- Hides the raw front edge of the top or bottom board of an oak-look desktop organizer.
- The board edge is flat and square, 995 mm long and 16 mm high.
- Both ends of the board already carry a 1 mm thick cover strip. The front ends of those strips must be hidden too.
- It may stand up to 2 mm in front of the board.
- Hands and paper brush over it every day, so it must have no sharp edge. It carries no other load.
- Dry rooms; it must match the board's oak print.
- Two per organizer, 40,000 a year.

A plain strip does this job: oak-print PVC, extruded and cut to length. PVC can be bought with a print to match the board.

The length is 995 + 2 x 1 = 997 mm, so the strip runs over the front ends of both end strips and hides their joint lines from the front. Its height is the board's own 16 mm.

It is 1 mm thick, within the 2 mm allowed. That leaves enough material to round the two long front edges to 0.5 mm, which takes off the sharp corner that hands would meet. The short edges at its two ends are still square and need easing once the strip is glued on. The rear face stays flat and square to lie against the board.

CAD program (FreeCAD, mm):

```python
"""Long edging."""

import FreeCAD as App
import Part
from FreeCAD import Vector

WIDTH = 997
BOARD = 16
BAND_T, BAND_R = 1, 0.5  # edge band and its eased edges
length = WIDTH

strip = Part.makeBox(length, BAND_T, BOARD, Vector(-length / 2, -BAND_T, -BOARD / 2))

# the two long edges on the outer face
eased = [
    e
    for e in strip.Edges
    if e.BoundBox.XLength > length / 2 and abs(e.CenterOfMass.y + BAND_T) < 1e-6
]
strip = strip.makeFillet(BAND_R, eased)

result = strip
Part.show(result)
```
